Each boxed ship's chronometer carries its serial number on a label on the varnished front, and this is the blank for it, 250 a year. Two round-head brass wood screws, 1.6 mm with 3.2 mm heads, hold it flat on the wood, one 12 mm above and one 12 mm below its centre; it may fill a circle of 40 mm. Dark figures are added between the screws later and need a pale ground that lasts in sea air.

The screws stand 24 mm apart, so a round label needs to be a little wider than that. At 31.5 mm diameter, 2.85 mm of metal remains outside each hole, and the screw heads sit wholly on the disc. Between the heads there are 20.8 mm for the figures.

I cut it from 0.8 mm brass sheet, which does not rust and lies flat on the wall under two screws. The holes are 1.8 mm, 0.2 mm over the screws, to allow for pilots drilled in wood. Cream lacquer gives the pale ground. The edge stays plain.

The model, in FreeCAD:

```python
"""Number disc."""

import FreeCAD as App
import Part
from FreeCAD import Vector

INLAY = 0.8
LABEL_HOLE = 1.8
DISC_SCREWS = [(0, -12), (0, 12)]

disc = Part.makeCylinder(31.5 / 2, INLAY)
holes = [
    Part.makeCylinder(LABEL_HOLE / 2, INLAY + 2, Vector(x, y, -1))
    for x, y in DISC_SCREWS
]

result = disc.cut(holes)
Part.show(result)
```
